The remote control's infrared receiver sits on a board inside a window cleaning robot, and the shell above it has a round hole of 16.1 mm. I need a window for that hole. Wall and label film are together 1.8 mm thick, and the window should end flush with the film. The board's top is 16.6 mm below the wall's underside. The window is put in from inside. It must pass infrared, keep splashes out, and not fall out or push through when a thumb presses on it. We build 50,000 robots a year, with one window each.

A thumb pushes inward, so glue must hold the window from behind. A flange 2 mm wider than the plug all round, 19.9 mm across and 1.2 mm thick, gives it that area on the wall's underside and stops the window from passing outward.

The plug is 15.9 mm across, with 0.1 mm of play a side in the hole, and rises 1.8 mm to lie flush with the film. A 0.3 mm chamfer leads it in. Its back is hollowed, so the pane itself is 1.2 mm thick: less material for the light to cross, and no thick middle to sink as it cools.

It is injection moulded from a polycarbonate grade that passes infrared. The hollow opens downward and the flange lies at the lower end, so a plain two-part mould does it.

CAD program (FreeCAD, mm):

```python
"""Receiver window."""

import FreeCAD as App
import Part
from FreeCAD import Vector

WALL = 1.8
RIB = 1.2
RECEIVER_D = 16

r = RECEIVER_D / 2 - 0.05

flange = Part.makeCylinder(r + 2, RIB, Vector(0, 0, -RIB))
body = Part.makeCylinder(r, WALL - 0.3)
bevel = Part.makeCone(r, r - 0.3, 0.3, Vector(0, 0, WALL - 0.3))
recess = Part.makeCone(r - 1.4, r - 1.5, WALL, Vector(0, 0, -RIB))

window = flange.multiFuse([body, bevel]).cut(recess).removeSplitter()

result = window
Part.show(result)
```
